This shaft carries a patient's hand. A belt pulley turns it, and a lever on its end holds the grip of a rehabilitation robot.

Zero is the inner face of the lower bearing, positive toward the grip.

- Encoder: a magnet cup for a 6 mm shaft; the shaft ends at -12.5
- Lower bearing 6802 (15 x 24 x 5): -5 to 0
- Belt pulley, 17 mm bore, one M4 set screw at 4.75: 1 to 21.4
- Upper bearing 6802: 22.9 to 27.9
- Lever hub, 15 mm bore, two M5 set screws at 43 and 54: 36 to 60

The drive gives 3.4 N m at most. A patient may pull the grip sideways with 200 N, at 127 from zero, and may also push or pull along the shaft. The bearings' outer rings are held from outside. 100 a year.

The hand's side pull sets the size. At 127 mm it acts 102 mm beyond the middle of the upper bearing, so 200 N gives 20 N m. A solid 15 mm shaft bends there at 62 N/mm², easy for C45 and stiff enough to keep the grip steady.

Between the bearings the shaft is 17 mm across, from 0 to 22.9. Its two shoulders do the axial work: a push on the grip goes into the lower bearing, a pull into the upper one. The same 17 mm is the pulley's seat, and the pulley slides over the 15 mm end to reach it.

Flats 0.5 mm deep take the set screws, one under the pulley and one along the lever's hub to the end at 60. Screws on flats are enough for 3.4 N m, and the lever comes off for service.

Below the lower bearing a 6 mm stub holds the encoder's magnet. All of it is plain turning, plus two milled flats.

The part in build123d (millimetres):

```python
"""Wrist shaft, along z toward the grip. The inner face of the lower bearing, from which the places above are counted, lies at z = -122 here."""

from functools import cache
from build123d import *

WRIST_PULLEY_X = -121
MAGNET_STUB = 6
PIVOT_D = 17
CARRIER_X = (-131, -99.1)
CARRIER_FLOOR = -122
LEVER_X = (-72, -62)
LEVER_HUB_END = -86
BEARINGS = {"6805": (25, 37, 7), "6802": (15, 24, 5), "688": (8, 16, 5)}
LEAD_IN = 0.5
HERE = Location()


def rect(u0, u1, v0, v1, r=0):
    with BuildSketch() as sketch:
        with Locations(((u0 + u1) / 2, (v0 + v1) / 2)):
            RectangleRounded(abs(u1 - u0), abs(v1 - v0), r) if r else Rectangle(abs(u1 - u0), abs(v1 - v0))
    return sketch.sketch


def outline(*corners):
    """A polygon; a third number rounds that corner."""
    with BuildSketch() as sketch:
        Polygon(*[c[:2] for c in corners], align=None)
        for c in corners:
            if len(c) > 2:
                fillet(sketch.vertices().sort_by_distance((*c[:2], 0))[0], c[2])
    return sketch.sketch


def pad(shape, axis, a, b, mode=Mode.ADD, on=HERE):
    """Extrudes a sketch of the other two coordinates from a to b along an axis."""
    low, high = min(a, b), max(a, b)
    plane = {"x": Plane.YZ.offset(low), "y": Plane.XZ.offset(-high), "z": Plane.XY.offset(low)}[axis]
    plane = Plane(on * plane.location)
    extrude([plane * face for face in shape.faces()], high - low, dir=plane.z_dir, mode=mode)


def pocket(shape, axis, a, b, on=HERE):
    pad(shape, axis, a, b, Mode.SUBTRACT, on)


def turned(*profile, mode=Mode.ADD):
    """Revolves a profile of (diameter, z) about z."""
    revolve(Plane.XZ * outline(*[(p[0] / 2, *p[1:]) for p in profile]).face(), Axis.Z, mode=mode)


FLAT = 0.5  # depth of a shaft's flat


def flat(d, z0, z1):
    pocket(rect(-d, d, z0, z1), "x", d / 2 - FLAT, d)


STUB_END = 3.5  # how far a shaft reaches into an on-axis encoder


@cache
def make_wrist_shaft():
    (journal, _, width), start, end = BEARINGS["6802"], CARRIER_X[0] - STUB_END, LEVER_X[1]
    neck = CARRIER_FLOOR - width - 1
    with BuildPart() as shaft:
        turned((0, start), (MAGNET_STUB - 1, start), (MAGNET_STUB, start + LEAD_IN), (MAGNET_STUB, neck), (journal - 1, neck), (journal, neck + LEAD_IN), (journal, CARRIER_FLOOR), (PIVOT_D, CARRIER_FLOOR),
               (PIVOT_D, CARRIER_X[1]), (journal, CARRIER_X[1]), (journal, end - LEAD_IN), (journal - 1, end), (0, end))
        flat(PIVOT_D, WRIST_PULLEY_X, WRIST_PULLEY_X + 8)
        flat(journal, LEVER_HUB_END + 2, end + 1)
    return shaft.part


result = make_wrist_shaft()
```
